Ten M4 screw heads stand round the joint between a robot's elbow and its forearm tube, and need a cover that keeps out splashes and fingers but comes off by hand for a spanner. Take the elbow's end face as datum: the flange on it has a Ø107.4 groove from 0 to 1.5 mm, a Ø108.6 rim up to 5 mm, and a Ø88 collar up to 11 mm, where the Ø86 tube begins. The heads sit on a Ø99 circle with Ø8 washers and reach 8.6 mm. The elbow beside it is Ø114, and the cover should not stand out beyond that. It carries no load, and 2,000 are wanted each year.

A cover that holds itself on and comes off without tools calls for an elastic ring. It is compression moulded in nitrile rubber, which stands oil and splashes.

Its Ø108 bore is stretched 0.6 mm over the rim, and its Ø87.4 mouth by the same amount over the collar. Both edges therefore seal by their own grip. A bead of Ø107.4 drops into the groove and stops the ring creeping along the arm. To remove it, the bead needs only 1.1 % of stretch to pass the rim, and the ring then slides back over the slimmer tube.

The roof starts at 9.3 mm, 0.7 mm above the screw heads, and is 1.5 mm thick. The side wall is 2.3 mm, which brings the outside to Ø112.6 and keeps it within the elbow's Ø114 when stretched. The outer corner is rounded to 2.5 mm.

The part in build123d (millimetres):

```python
"""Elbow end ring."""

from collections import namedtuple
from functools import cache
from build123d import *

LEAD_IN = 0.5
HEX_HEAD = {3: (5.5, 2), 4: (7, 2.8), 6: (10, 4)}  # ISO 4017: across flats, height
CAPTIVE_WASHER = {3: (6, 0.5), 4: (8, 0.8), 6: (11.5, 0.8)}  # small series: outside, thickness
Screws = namedtuple("Screws", "count circle d length")
Face = namedtuple("Face", "screws pilot ring dowel twist")  # a bolted face between two modules; ring: its thickness; twist: degrees along a keyhole
BEND_FACE = Face(Screws(10, 99, 4, 12), pilot=88, ring=7, dowel=4, twist=9)
FLANGE_PLATE = 5
KEYHOLE_EYE = {3: 6.8, 4: 8.6, 6: 12.2}
RING_GRIP = 0.3
BEAD, BEAD_WIDTH = 0.6, 1.5  # keeps a rubber ring on its flange
Tube = namedtuple("Tube", "d wall")
FOREARM_TUBE = Tube(86, 2.5)
TubeEnd = namedtuple("TubeEnd", "face tube rim_r collar_r collar cone pin_angle edge", defaults=[0, 0])  # edge: what stays bright between port and black ring
LOWER_ELBOW_END = TubeEnd(BEND_FACE, FOREARM_TUBE, rim_r=54.3, collar_r=44, collar=11, cone=0.5)
END_RING_WALL, END_RING_LAP = 2, 0.8
HEAD_ROOM = 0.7
NECK_PLATE = 4


def head_height(face):
    return HEX_HEAD[face.screws.d][1] + CAPTIVE_WASHER[face.screws.d][1]


def chamfered(corners):
    """The corners (radius, z) of a half section; a third number chamfers that corner."""
    points = []
    for before, corner, after in zip(corners[-1:] + corners, corners, corners[1:] + corners[:1]):
        here = Vector(*corner[:2])
        points += [here + (Vector(*other[:2]) - here).normalized() * corner[2] for other in (before, after)] if len(corner) > 2 else [here]
    return [(round(p.X, 4), round(p.Y, 4)) for p in points]


def half_section(corners, rounds=()):
    """The sketch to revolve about z. rounds: (corner, radius) pairs."""
    with BuildSketch(Plane.XZ) as section:
        with BuildLine():
            Polyline(*chamfered(corners), close=True)
        make_face()
        for corner, radius in rounds:
            fillet(section.vertices().sort_by_distance(corner)[0], radius)
    return section.sketch


def ring_corners(inner_r, outer_r, bottom, top, chamfer=None):
    return [(*corner, chamfer) if chamfer else corner for corner in ((inner_r, bottom), (outer_r, bottom), (outer_r, top), (inner_r, top))]


def neck_of(end):
    """From, to, outer and inner radius of the groove in which the screws' heads stand."""
    return NECK_PLATE, NECK_PLATE + head_height(end.face) + HEAD_ROOM, end.rim_r, (end.face.screws.circle - KEYHOLE_EYE[end.face.screws.d]) / 2 - HEAD_ROOM


def end_ring_corners(end):
    inner_r, mouth_r, bead_r, outer_r = end.rim_r - RING_GRIP, end.collar_r - RING_GRIP, end.rim_r - BEAD, end.rim_r + END_RING_WALL
    if not end.cone:
        low, high, *_ = neck_of(end)
        return [*ring_corners(inner_r, outer_r, end.edge, high + END_RING_LAP), (inner_r, high), (bead_r, high), (bead_r, low), (inner_r, low)]
    roof = FLANGE_PLATE + head_height(end.face) + HEAD_ROOM
    return [(bead_r, 0), (outer_r, 0), (outer_r, roof + END_RING_WALL - 0.5), (mouth_r, roof + end.cone + END_RING_WALL - 0.5), (mouth_r, roof + end.cone), (inner_r, roof),
            (inner_r, BEAD_WIDTH), (bead_r, BEAD_WIDTH)]


@cache
def end_ring(end):
    """The black cover over a tube flange's joint and screw heads, drawn free; it rolls back onto the tube."""
    corners = end_ring_corners(end)
    with BuildPart() as part:
        revolve(half_section(corners, [(corners[2], 2.5 if end.cone else LEAD_IN)]), Axis.Z)
    return part.part


result = end_ring(LOWER_ELBOW_END)
```
